The turning top of a small outrunner motor carries two folding propeller blades at up to 12,400 rpm. Origin on the axis, on the upper bearing's inner ring, z up, mm.

- The inner ring is 3.0 outside; nothing else of the bearing may be touched.
- Shaft: 2.02 diameter, pressed in, with a 2.9 x 0.5 head that must end flush with the top, at z 3.7.
- Steel magnet ring: 17.2 bore, 18.4 outside, upper end at z 2.7, to be bonded on. The magnets' carrier inside it rises to z 1.5.
- The fixed windings reach z 0.8 and need cooling air.
- Each blade turns on an M2 screw with a 3.1 shoulder, 5.2 from the axis, on opposite sides. The screw is tightened to 450 N. At full speed the blade pulls outward with about 50 N, at about z 7.4.

Low mass and good balance matter. Four per aircraft make 400,000 a year.

A tightened screw presses its shoulder on the bell with 450 N over 4.4 mm², about 100 MPa. At full speed the blade's pull, 3.7 mm above the top, tilts the screw with 185 N mm and adds 76 MPa at the shoulder's edge (section modulus 2.42 mm³). That rules out a plastic top, and aluminium 6061-T6 bears it at a third of steel's weight. The bore, hub and the spigot for the magnet ring are turned in one chucking, so they run true to each other.

The plate is 2.2 mm thick. Its upper 1 mm reaches over the ring's end, and a 17.17 mm spigot centres the ring with room for the bond. The hub's nose narrows to 3.0 mm, so it meets the inner ring alone.

Six windows between 3.4 and 7.8 mm radius save weight and let air through. The two blades pull against each other along one bar 3.6 mm wide; beside each M2 hole, 50 N over 1.6 x 2.2 mm is 14 MPa. The pull acts 4.8 mm above the plate's middle, so 240 N mm also bend that section (modulus 1.29 mm³) with 186 MPa. Together that is 200 MPa, even if the rim takes no share, against a yield of about 275 MPa. The four other spokes carry no blade and are 1 mm wide.

CAD program (FreeCAD, mm):

```python
"""Bell. Spoked top of the rotor, with the two tapped holes for the blades. The bearing's inner ring, the brief's z 0, is at z 7.7 here."""

import FreeCAD as App
import Part
from FreeCAD import Vector

BASE_TOP = 7.1
BEARING_BORE = 2
BEARING_FLANGE = (6.2, 0.6)
BEARING_RING = 3
BELL_DIAMETER, BELL_TOP, BELL_UNDER, RING_BORE, RING_Z = 18.4, 11.4, 9.2, 17.2, (3, 10.4)
BELL_HUB, BELL_WINDOW, WINDOW_CORNER = 4.8, (3.4, 7.8), 0.8
BOND_PLAY = 0.03  # on the diameter, for retaining compound between the spigot and the magnet ring
SPOKES = [(0, 3.6), (66, 1), (114, 1)]  # angle and width of each bar across the bell
SHAFT_HEAD = (2.9, 0.5)
HEAD_SINK = 3
PIVOT_RADIUS = 5.2
PIVOT_SCREW = 2
UPPER_BEARING_TOP = BASE_TOP + BEARING_FLANGE[1]
HEAD_SEAT = BELL_TOP - SHAFT_HEAD[1]
EDGE_BREAK, LEAD_IN = 0.2, 0.15


def turned(*profile):
    """A body of revolution about z, from its (radius, z) profile."""
    points = [Vector(r, 0, z) for r, z in profile]
    face = Part.Face(Part.makePolygon(points + points[:1]))
    return face.revolve(Vector(0, 0, 0), Vector(0, 0, 1), 360)


def bell_profile():
    """The bell's underside and rim, from the hub's nose out and up."""
    rim, spigot, c = BELL_DIAMETER / 2, (RING_BORE - BOND_PLAY) / 2, EDGE_BREAK
    return [(BEARING_RING / 2, UPPER_BEARING_TOP), (BELL_HUB / 2, BELL_UNDER - 0.6), (BELL_HUB / 2, BELL_UNDER), (spigot - c, BELL_UNDER), (spigot, BELL_UNDER + c), (spigot, RING_Z[1]), (rim, RING_Z[1]), (rim, BELL_TOP)]


def bell_windows():
    height = BELL_TOP - BELL_UNDER
    base = Vector(0, 0, BELL_UNDER)
    windows = Part.makeCylinder(BELL_WINDOW[1], height, base)
    windows = windows.cut(Part.makeCylinder(BELL_WINDOW[0], height, base))
    for angle, width in SPOKES:
        bar = Part.makeBox(BELL_DIAMETER, width, height, Vector(-BELL_DIAMETER / 2, -width / 2, BELL_UNDER))
        bar.rotate(Vector(0, 0, 0), Vector(0, 0, 1), angle)
        windows = windows.cut(bar)
    rounded = []
    for window in windows.Solids:
        corners = [e for e in window.Edges if e.BoundBox.ZLength > height / 2]
        rounded.append(window.makeFillet(WINDOW_CORNER, corners))
    return rounded


bore, sink = BEARING_BORE / 2, HEAD_SINK / 2
bell = turned((sink, BELL_TOP), (sink, HEAD_SEAT), (bore + LEAD_IN, HEAD_SEAT), (bore, HEAD_SEAT - LEAD_IN), (bore, UPPER_BEARING_TOP), *bell_profile())
pivots = [Part.makeCylinder(PIVOT_SCREW / 2, BELL_TOP - BELL_UNDER, Vector(x, 0, BELL_UNDER)) for x in (-PIVOT_RADIUS, PIVOT_RADIUS)]
for opening in bell_windows() + pivots:
    bell = bell.cut(opening)

result = bell
Part.show(result)
```
